A small camera lift is driven by a turning screw. The nut passes the screw's push to a carriage that runs on its own guides.
- Screw: M4 x 0.7 steel, on a gearmotor shaft that may stand slightly off line.
- Carriage: a fork with a 6.6 mm slot, open at one side, 3 mm thick. Under it is a recess 8.4 mm wide and 1 mm deep.
- Room, from the fork's upper face: 1.5 mm above it and 4.5 mm below it at the ends of travel.
- Push: 15 N working, 45 N in a jam, up or down.
- The nut must not turn with the screw, nor force the carriage sideways.
- Runs dry or lightly greased for years of school use; 1,000 a year.

If the nut were fixed, any error in the screw's line would push the carriage against its guides. So it floats: a 6 mm neck lies in the 6.6 mm slot, and two 1 mm flanges hold it up and down.

The neck is 3.15 mm long, which gives 0.15 mm of play over the 3 mm fork. The whole nut is 5.15 mm tall and fits between the limits above and below.

The bar is hexagon, 8 mm across flats. The lower flange sits in the 8.4 mm recess with 0.2 mm each side. Its corners, 9.2 mm apart, cannot pass, so the nut cannot turn.

Brass C360 runs well on a steel screw and cuts cleanly. The nut is grooved, tapped and parted off in one chucking. It has 7 turns of thread. Even with only 6 of them on the screw, 45 N presses about 1.8 MPa, so wear stays low.

The part in build123d (millimetres):

```python
"""Lift nut. From hexagon bar; the carriage's fork takes its neck."""

from build123d import *

SCREW_D = 4
NUT_AF, NUT_NECK_D, NUT_NECK_L, NUT_FLANGE = 8, 6, 3.15, 1
NUT_L = NUT_NECK_L + 2 * NUT_FLANGE
CUT = Mode.SUBTRACT

with BuildPart() as nut:
    with BuildSketch():
        RegularPolygon(NUT_AF / 2, 6, major_radius=False)
        Circle(SCREW_D / 2, mode=CUT)
    extrude(amount=NUT_L)
    with BuildSketch(Plane.XY.offset(NUT_FLANGE)):
        Circle(NUT_AF)
        Circle(NUT_NECK_D / 2, mode=CUT)
    extrude(amount=NUT_NECK_L, mode=CUT)

result = nut.part
```
